We need a short shaft for a robot's wrist that takes the drive from a bevel gear at one end to a spur gear at the other. A single double-row ball bearing carries it between them.

From the point where the bevel pair's axes cross:
- bevel gear, bore 12, with its shim: 14 to 29; a set screw holds it
- bearing 15 × 42 × 19: 29 to 48
- rubber lip seal for a 20 shaft: 60 to 67
- spur gear, bore 12: 71 to 87, to be held by a circlip
- case cover: 92.4

The mating bevel gear's shaft is 12 across and ends at least 11 short of the crossing. Both gears have keys 4 × 4 × 12 with square ends, centred at 20.5 and 80.

Peak torque is 10.3 N m, at up to 3,000 rpm, in grease. Each arm has two, so 2,000 a year.

Everything goes on from the two ends, so the shaft is thickest in the middle. The 20 section, from 48 to 71, gives the bearing a shoulder, the seal its track and the spur gear a stop. From there it steps down to 15.01 for the bearing and to 12.01 for each gear. The extra 0.01 keeps the bearing tight.

Beside a keyseat 2.5 deep, a round of 9.5 is left, where 10.3 N m gives about 61 N/mm² in shear, so torque doesn't decide the steel. The seal does: its lip would wear a groove into a soft shaft at 3,000 rpm. 42CrMo4 can be induction-hardened on the track alone, which is then ground.

The shaft is turned in a collet. Its keyseats are 16 long, so that square 12 keys fit between the round ends that the cutter leaves. A groove at 87 takes the circlip. The cut for each keyseat reaches out to a radius of 6.1: the shaft's surface lies at 6.005, and a cut that stopped at 6 would leave a skin 0.005 thick and 0.5 wide across the slot. The bevel gear's keyseat starts at 12.5, so the chamfer on that end is only 0.3, which leaves 0.2 between them.

The ends lie at 12 and 90.5, clear of the mating shaft and 1.9 from the cover.

The model, in CadQuery:

```python
"""Cross shaft."""

import cadquery as cq

TIGHT = 0.01  # goes on the diameter of each seat
KEYS = {12: (4, 4, 2.5)}  # DIN 6885-1: width, height, seat depth


def keyseat(d, z, length):
    """Its cut goes 0.1 beyond the nominal radius, as the seat is larger by TIGHT."""
    width, _, depth = KEYS[d]
    floor = cq.Plane(origin=(d / 2 - depth, 0, z), xDir=(0, 0, 1), normal=(1, 0, 0))
    return cq.Workplane(floor).slot2D(length, width).extrude(depth + 0.1)


MITRES = {"small": (18, 12, 26, 16, 29, 23.5)}  # teeth, bore, hub, nose, apex to bearing, apex to set screw
CROSS_GEAR_Y = 87

CIRCLIPS = {12: (11.5, 1)}  # DIN 471: groove, thickness
SEAT_12, SEAT_15 = [(d + TIGHT) / 2 for d in (12, 15)]
SMALL_KEY = 12
SMALL_MITRE_KEY = 20.5
CROSS_KEYS = (SMALL_MITRE_KEY, CROSS_GEAR_Y - 7)


def circlip_groove(d, z0):
    root, thickness = CIRCLIPS[d]
    return [((d + TIGHT) / 2, z0), (root / 2, z0), (root / 2, z0 + thickness + 0.1), ((d + TIGHT) / 2, z0 + thickness + 0.1)]


CROSS_BEARING = (MITRES["small"][4], MITRES["small"][4] + 19)
CROSS_SHAFT = [
    (0, 12),
    (SEAT_12 - 0.3, 12), (SEAT_12, 12 + 0.3),
    (SEAT_12, CROSS_BEARING[0]),
    (SEAT_15 - 0.3, CROSS_BEARING[0]), (SEAT_15, CROSS_BEARING[0] + 0.3),
    (SEAT_15, CROSS_BEARING[1]),
    (10, CROSS_BEARING[1]),
    (10, CROSS_GEAR_Y - 16 - 1), (10 - 1, CROSS_GEAR_Y - 16),
    (SEAT_12, CROSS_GEAR_Y - 16),
    *circlip_groove(12, CROSS_GEAR_Y),
    (SEAT_12, CROSS_GEAR_Y + 3.5 - 0.5), (SEAT_12 - 0.5, CROSS_GEAR_Y + 3.5),
    (0, CROSS_GEAR_Y + 3.5),
]

result = cq.Workplane("XZ").polyline(CROSS_SHAFT).close().revolve(360, (0, 0, 0), (0, 1, 0))
for z in CROSS_KEYS:
    result = result.cut(keyseat(12, z, SMALL_KEY + KEYS[12][0]))
```
